Staff start and steer a driverless truck by hand from seven push buttons and a key switch on the leaning face of its plastic door. This piece backs them, so that pressing doesn't flex the 4.6 mm door skin. Measure u level and outward, and v up the slope, from the point where the door's inner edge meets the crease below. That edge slants across the face, from u = 2 at v = 40 to u = 12 at v = 240. The face is flat from the edge to u = 370 and from v = 40 to 240. A fixed strip stands 4 mm beyond the edge.

The door has 22.5 mm holes for the key at (258, 178) and for buttons at (58, 178), (98, 178), (200, 178) and at u = 70, 110, 150 and 190 on v = 118. M4 screws pass it at (22, 205), (24, 75), (225, 72) and (330, 206). Button heads are 30 across, and the fittings' threads are 22 long with 6 mm nuts. Indoors, 60 a year.

A flat plate over the whole group spreads each push across the plastic. I use 3 mm aluminium 5052, laser-cut and powder-coated: stiff, light on a hinged door, and free of tooling at 60 a year.

Plate, door and nut together take 3 + 4.6 + 6 = 13.6 mm of the fittings' 22 mm thread. Every fitting therefore clamps plate and door together, and the four M4 screws only have to hold the corners.

The outline is a trapezoid, 342 mm wide at the top and 280 at the bottom, 156 high, with corners rounded to 8 and 12 mm. Its outer edge slants to take in the far upper screw without covering empty door lower down. It stays inside the flat part of the face. With its upper inner corner at u = 8, the plate would hang over the door's slanting edge above v = 174, by up to 2.3 mm, and leave only 1.7 mm to the fixed strip. I put that corner at u = 14, which keeps the whole inner edge on the door, at least 3 mm in from the door's own edge. The holes repeat the door's: eight of 22.5 mm and four of 4.5 mm.

The part in OpenSCAD (millimetres):

```openscad
// Button panel. x = -u and y = v; the face at z = 0 lies on the door.

$fn = 96;
eps = 0.01;

CLEAR_4 = 4.5;
SHEET = 3;  // the plate's thickness
PANEL_HOLE = 22.5;
CONSOLE = [[14, 218, 8], [10, 62, 8], [290, 62, 12], [356, 218, 8]];  // the inner edge keeps 3 inside the door's slanting one
CONSOLE_SCREWS = [[22, 205], [24, 75], [225, 72], [330, 206]];
BUTTONS = [[200, 178], [98, 178], [58, 178], [70, 118], [110, 118], [150, 118], [190, 118]];
KEY_AT = [258, 178];

function corner(c) = [c[0], c[1]];
function unit(v) = v / norm(v);

// A convex outline through (u, v) corners; the third number rounds the corner.
module outline(corners) {
    n = len(corners);
    hull()
        for (i = [0 : n - 1]) {
            p = corner(corners[i]);
            radius = corners[i][2];
            a = unit(corner(corners[(i + n - 1) % n]) - p);
            b = unit(corner(corners[(i + 1) % n]) - p);
            // the centre lies one radius inside both edges
            translate(p + (a + b) * radius / abs(cross(a, b)))
                circle(r = radius);
        }
}

module holes(points, d, depth) {
    for (p = points)
        translate([p[0], p[1], -eps])
            cylinder(d = d, h = depth + 2 * eps);
}

mirror([1, 0, 0])
    difference() {
        linear_extrude(height = SHEET)
            outline(CONSOLE);
        holes(concat([KEY_AT], BUTTONS), PANEL_HOLE, SHEET);
        holes(CONSOLE_SCREWS, CLEAR_4, SHEET);
    }
```
